This part moves one end of a tension spring up and down, to set how strongly a support arm lifts. The datum is where the lead screw's axis crosses the spring's anchor height.

- Lead screw: M8, in a bronze barrel nut, 12 mm across and 12 mm long, that lies crosswise at the datum.
- Spring anchor: a 6 mm cross pin, 19.5 mm in front, through a tongue 6 mm wide. The spring is 30 mm across, begins 9 mm from the pin, and swings from 66° up to 52° down. It pulls up to 1530 N.
- Guide: an 8 mm rod parallel to the screw, 14.5 mm behind.
- Two 4 mm pointer pins cross 7.3 mm behind, 10 and 19 mm above the datum.
- Travel: 15.5 mm up and 19 mm down from mid-housing. It ends on housing faces 63.2 mm above and below on the screw's axis, both falling 5° towards the guide.

The housing is 35 mm wide inside. Make 400 a year.

The spring pulls across the screw, so the carrier has to pass that pull to the guide and leave the screw only the lifting. I mill it from 7075-T6 plate, 12 mm thick, and hard-anodise it because it slides.

A leg about 92 mm long runs on the guide. Its length resists tilting, and its ends are cut at the housing's 5°, so they land flat and serve as the travel stops. The guide bore is 8.04 mm. The screw passes through an 8.5 mm hole, so only the nut touches it.

In front is a forked eye with a 6.2 mm slot and two cheeks of 2.9 mm. The pin bears on them with 1530 / (2 × 2.9 × 6) = 44 MPa. The eye's root is 14 mm deep below the datum but only 10 mm above it, because the spring swings closest on top. Anchor and pointer holes are 0.02 mm under size for pressed pins. All these sizes hold after anodising: a hard coat of 0.05 mm narrows a bore by about as much, so the guide and nut bores are first cut 0.05 mm wider, and the holes for pressed pins are masked.

The part in CadQuery (millimetres):

```python
"""Carrier."""

import math
import cadquery as cq

RUN = 0.04  # added to a bore that slides on its shaft
GRIP = 0.02  # interference of a press fit
SPAN = 120  # between the pivots at the housing's top and bottom
CORNER_R = 5.5
EAR_R = 8
BLOCK_H = SPAN + 2 * EAR_R
LUG_T = 5
LUG_Z = BLOCK_H / 2 - LUG_T
ANCHOR_PIN = 6
EYE_BUSH = (ANCHOR_PIN, 8, 6)
LEAN = 5
EYE_X, SLOT_X, GUIDE_X = -19.5, 7.3, 14.5  # the eye and the guide rod
EYE_TOP, EYE_LOW = 15.5, -19  # travel of the carrier; lowest is the strongest lift
POINTER_D = 4
POINTER_Z = (10, 19)
GUIDE_D = 8
CARRIER_W, CARRIER_X, CARRIER_Z, CARRIER_LEG_X = 12, (-7.5, 20), (-14, 24), 9  # its leg runs on the guide, and lands on either lug
EYE_R, EYE_ROOT, EYE_SLOT = 7, 10, EYE_BUSH[2] + 0.2  # the eye's root is low on top, where the spring passes
NUT_D = 12  # level with the eye
SCREW_M = 8


def sin(degrees):
    return math.sin(math.radians(degrees))


def cos(degrees):
    return math.cos(math.radians(degrees))


def on_lug(x, end, face=LUG_Z):
    """How far along the lead screw a line at x beside it meets the face of the upper (1) or the lower (-1) lug, as the housing's ends are called here."""
    return (end * face - x * sin(LEAN)) / cos(LEAN)


def nose_tangent(centre, radius, root_x, root_w):
    """Where the upper tangent from a root of the given width meets a round nose on the x axis."""
    reach, way = abs(centre - root_x), math.copysign(1, centre - root_x)
    angle = math.degrees(math.atan2(root_w / 2, -reach) - math.acos(radius / math.hypot(reach, root_w / 2)))
    return centre + way * radius * cos(angle), radius * sin(angle)


def carrier_outline():
    """The carrier's side, with its origin in the nut. The leg's ends are slanted, to lie flat on the lugs.

    x runs from the spring towards the guide. Unlike in the brief, rear is the spring's side here, and front the guide's.
    """
    (rear, front), (low, high), leg = CARRIER_X, CARRIER_Z, CARRIER_LEG_X
    foot, head = ([(x, on_lug(x, end) - stop) for x in (leg, front)] for end, stop in ((-1, EYE_LOW), (1, EYE_TOP)))
    under_x, under_z = nose_tangent(EYE_X, EYE_R, rear, -2 * low)
    over = nose_tangent(EYE_X, EYE_R, rear, 2 * EYE_ROOT)
    return (
        cq.Workplane("XZ")
        .moveTo(rear, low)
        .lineTo(under_x, -under_z)
        .threePointArc((EYE_X - EYE_R, 0), over)
        .lineTo(rear, EYE_ROOT)
        .lineTo(rear, high)
        .lineTo(leg, high)
        .lineTo(*head[0])
        .lineTo(*head[1])
        .lineTo(*foot[1])
        .lineTo(*foot[0])
        .lineTo(leg, low)
        .close()
    )


def corner(x, z):
    return cq.selectors.NearestToPointSelector((x, 0, z))


carrier = (
    carrier_outline()
    .extrude(CARRIER_W / 2, both=True)
    .edges("|Y")
    .edges(corner(CARRIER_LEG_X, CARRIER_Z[0]) + corner(CARRIER_LEG_X, CARRIER_Z[1]) + corner(CARRIER_X[0], EYE_ROOT))
    .fillet(CORNER_R)
)

eye_slot = cq.Workplane("XY").box(4 * EYE_R, EYE_SLOT, BLOCK_H).translate((CARRIER_X[0] - 2 * EYE_R, 0, 0))

cross_bores = (
    cq.Workplane("XZ")
    .circle(NUT_D / 2)
    .pushPoints([(EYE_X, 0)])
    .circle((ANCHOR_PIN - GRIP) / 2)
    .pushPoints([(SLOT_X, z) for z in POINTER_Z])
    .circle((POINTER_D - GRIP) / 2)
    .extrude(CARRIER_W, both=True)
)

long_bores = (
    cq.Workplane("XY")
    .circle(SCREW_M / 2 + 0.25)
    .pushPoints([(GUIDE_X, 0)])
    .circle((GUIDE_D + RUN) / 2)
    .extrude(BLOCK_H / 2, both=True)
)

result = carrier.cut(eye_slot).cut(cross_bores).cut(long_bores)
```
